The plastic housing of a robot's carriage is made in two halves that meet at an upright seam, and at each side of the carriage both halves need a firm point to be screwed to. The carriage plate has two M5 threads there, 8 mm inside its edge and 16 mm to either side of the seam; the housing's M5 screws come from outside, 59 mm above the plate's top and 18 mm to either side of the seam, and their steel sleeves, 7 mm outside and 5.3 mm inside, must seat on a face 48.5 mm outside the plate's edge. People lean on the housing with perhaps 100 N, and it comes off for service; 240 stays are needed a year.

The screw points hang in the air beside the plate, so the stay is an angle: a foot that runs out from the plate and an upright that gives the seat. One bend in 3 mm DC01 makes it, 56 mm wide, so that one stay serves both halves across the seam.

A push of 100 N at 59 mm height bends it with 5.9 N m. The foot is weakest across its two 5.5 mm screw holes, where 45 x 3 mm is left: that is 87 N/mm2, well inside what the sheet bears. At 2 mm it would be 197 N/mm2, near its yield.

The housing is taken off often, and nobody can hold a nut behind it. The upright therefore gets two 6.4 mm holes for self-clinching M5 nuts, pressed in from the inner side.

A nut fills only about the first millimetre of its hole, so the outer face stays open to 6.4 mm and a 7 mm sleeve would bear on a ring 0.3 mm wide, 6.3 mm2. With 3 kN from the screw that is 475 N/mm2, and the sleeve would sink into the hole. The housing's designer is therefore asked for sleeves 8 mm outside and still 5.3 mm inside, in 8 mm holes: that gives 18 mm2 and 166 N/mm2, which the sheet bears. The screw's 9.5 mm head still laps over the plastic by 0.75 mm all round.

The stay is the same from either side of the seam, so left and right are one part, turned round. The inside bend radius is 8 mm. Zinc plating is enough under the housing.

The part in CadQuery (millimetres):

```python
"""Housing stay, as it stands on the carriage: x = 0 is the carriage's middle, the plate's edge is at x = 245, and z = 0 is the plate's top."""

import cadquery as cq

CLEAR = {3: 3.4, 4: 4.5, 5: 5.5, 6: 6.6, 8: 9, 10: 11, 12: 13.5, 16: 17.5, 20: 22}
CLINCH = {4: (5.4, 7.9), 5: (6.4, 8.7)}
SEAM_Y = 188
HOUSING_SCREW_YS, HOUSING_SCREW_Z, STAY_SCREWS = (170, 206), 59, [(237, 172), (237, 204)]

STAY_X = 293.5
top = HOUSING_SCREW_Z + 12
t, r = 3, 8  # sheet thickness and inside bend radius

# Bent sheet: a foot on the plate and an upright for the housing
stay = (
    cq.Workplane("XZ", origin=(0, SEAM_Y + 28, 0))
    .moveTo(228, 0)
    .lineTo(STAY_X - t - r, 0)
    .tangentArcPoint((STAY_X, t + r), relative=False)
    .lineTo(STAY_X, top)
    .lineTo(STAY_X - t, top)
    .lineTo(STAY_X - t, t + r)
    .tangentArcPoint((STAY_X - t - r, t), relative=False)
    .lineTo(228, t)
    .close()
    .extrude(56)
)

stay_holes = cq.Workplane("XY").pushPoints(STAY_SCREWS).circle(CLEAR[5] / 2).extrude(t)

# open at the outer face, where sleeves 8 wide seat round them
housing_holes = (
    cq.Workplane("YZ", origin=(STAY_X, 0, 0))
    .pushPoints([(y, HOUSING_SCREW_Z) for y in HOUSING_SCREW_YS])
    .circle(CLINCH[5][0] / 2)
    .extrude(-t)
)

result = stay.cut(stay_holes).cut(housing_holes)
```
